The palm is the frame of a two-finger gear gripper. Positions run forward from its rear face and sideways from the centre line.

- Rear: glued into a 6 mm upright plate with two mortises, 14.2 x 6.2 mm, centred at ±18. Bending there is 0.2 N m.
- Drive gear centre at 26.5, +20.5. Its servo hangs below, with a 12 mm boss that reaches 2.1 mm into the palm and must set the centre. The servo is held by four M3 countersunk screws into 9 mm spacers, at 5 mm either side of the gear centre lengthwise, and at +35.2 and -14.3 sideways.
- The gear's 21 mm horn turns with screw heads 2 mm below the palm's top face.
- Brass bushes, 5 mm outside, pressed in at 26.5, -20.5 and at 55, ±9.5. They are cut for a 6 mm layer.
- Gears sweep 1 mm above the top. The fingers, in the palm's own layer, come back to 68 when shut. As they open, they stay 41 mm from the gear centres.
- Ten a year.

Gear centres matter most here, so the servo's boss seat and the bush seats are machined from one zero in birch plywood faced to 6 mm. The sheet comes at 6.1 to 6.9 mm, while the mortises take 6.2 and the bushes are cut for 6. The boss fits a 12.1 mm hole. Above it, a recess 22 mm wide and 3 mm deep lets the horn turn, with 1 mm left under its screw heads and 3 mm of wood around the boss.

Bush seats are reamed to 4.9 mm for a press fit on the 5 mm tube. The servo's screws lie under the gears, so they are countersunk flush.

The two tenons are 14 mm wide and 6 mm long. A cutter leaves a radius at the root of a tenon, which would hold the shoulder off the plate. I put those corners in notches 3.5 mm deep, so that only the short straight edge beyond them meets the plate. Bending of 0.2 N m gives 200 / (2 x 14 x 36 / 6), or 1.2 MPa.

The front ends at 61 mm, clear of the fingers, with 3.5 mm of wood ahead of the link bushes.

The model, in build123d:

```python
"""Palm, with its underside on z = 0. Forward is -x and the rear face lies at x = -16, so 26.5 forward of it is x = -42.5."""

from build123d import *

PLY = 6
EDGE_R = 1  # every outline is rounded on both faces
INSIDE_R = 2  # inside corners leave room for a 3 mm router cutter
LEAD_IN = 0.3
M3_HOLE, M3_SINK = 3.4, 6.8  # for ISO 10642
SERVO_L = 40.5
SERVO_SHAFT = 10.2  # from the near end of the case
SERVO_MID = SERVO_SHAFT - SERVO_L / 2
SERVO_ABOVE = 7.1
EAR_PITCH = (10, 49.5)
EAR_HOLES = [(i * EAR_PITCH[0] / 2, SERVO_MID + j * EAR_PITCH[1] / 2) for j in (1, -1) for i in (-1, 1)]
BOSS_D, BOSS_H = 12, 4
SPLINE_L = 4.5
SPLINE_TOP = SERVO_ABOVE + BOSS_H + SPLINE_L
HORN_WEB = 1.2
HORN_FACE = SPLINE_TOP + HORN_WEB
HORN_SEAT = 0.8
FLANGE_BACK = HORN_FACE - HORN_SEAT
TENON_W = 14
TENON_Y = 18
TENON_CORNER_R = 1.5
GEAR_X, GEAR_Y = -42.5, 20.5
LINK_X, LINK_Y = -71, 9.5
BUSH_SEAT = 4.9
PALM_BACK = -FLANGE_BACK
PALM_CORNERS = [(PALM_BACK, 40, 5), (-52, 44, 20), (-77, 15, 10)]  # x, y, radius
PALM_NOTCH, PALM_RELIEF = 3.5, 4.5
HORN_RECESS_D, HORN_RECESS = 22, 3
BOSS_SEAT = BOSS_D + 0.1  # takes the grip servo's boss, and so sets the gears' centres


def corner(sketch, x, y):
    """The sketch's corner nearest to a point."""
    return sketch.vertices().sort_by_distance((x, y, 0))[0]


def routed(outline):
    """A plywood blank of that outline, its edges rounded."""
    with BuildPart() as blank:
        extrude(outline, PLY, dir=(0, 0, 1))
        levels = blank.edges().group_by(Axis.Z)
        fillet(levels[0] + levels[-1], EDGE_R)
    return blank.part


def mouths(part, d, *levels):
    """The rims of the holes of that diameter, in the faces at those heights."""
    return [e for e in part.edges().filter_by(GeomType.CIRCLE) if e.is_closed and abs(e.radius - d / 2) < 0.01 and round(e.arc_center.Z, 2) in levels]


PALM_BOLTS = [(GEAR_X + x, GEAR_Y + y) for x, y in EAR_HOLES]
PALM_PIVOTS = [(GEAR_X, -GEAR_Y), (LINK_X, -LINK_Y), (LINK_X, LINK_Y)]

inner, outer = TENON_Y - TENON_W / 2, TENON_Y + TENON_W / 2
notch, tenon_end = PALM_BACK - PALM_NOTCH, PALM_BACK + PLY
half = [(notch, inner, INSIDE_R), (tenon_end, inner, TENON_CORNER_R), (tenon_end, outer, TENON_CORNER_R), (notch, outer, INSIDE_R),
        (notch, outer + PALM_RELIEF, INSIDE_R), (PALM_BACK, outer + PALM_RELIEF, 1.2), *PALM_CORNERS]
corners = half + [(x, -y, r) for x, y, r in reversed(half)]
with BuildSketch() as outline:
    Polygon(*[(x, y) for x, y, _ in corners], align=None)
    for x, y, r in corners:
        fillet(corner(outline, x, y), r)
blank = routed(outline.sketch)
with BuildPart() as palm:
    add(blank)
    with Locations((GEAR_X, GEAR_Y, PLY)):
        CounterBoreHole(BOSS_SEAT / 2, HORN_RECESS_D / 2, HORN_RECESS)
    with Locations(*PALM_PIVOTS):
        Hole(BUSH_SEAT / 2)
    with Locations(*[(x, y, PLY) for x, y in PALM_BOLTS]):
        CounterSinkHole(M3_HOLE / 2, M3_SINK / 2, counter_sink_angle=90)
    chamfer(mouths(palm, BUSH_SEAT, 0, PLY) + mouths(palm, BOSS_SEAT, 0), LEAD_IN)

result = palm.part
```
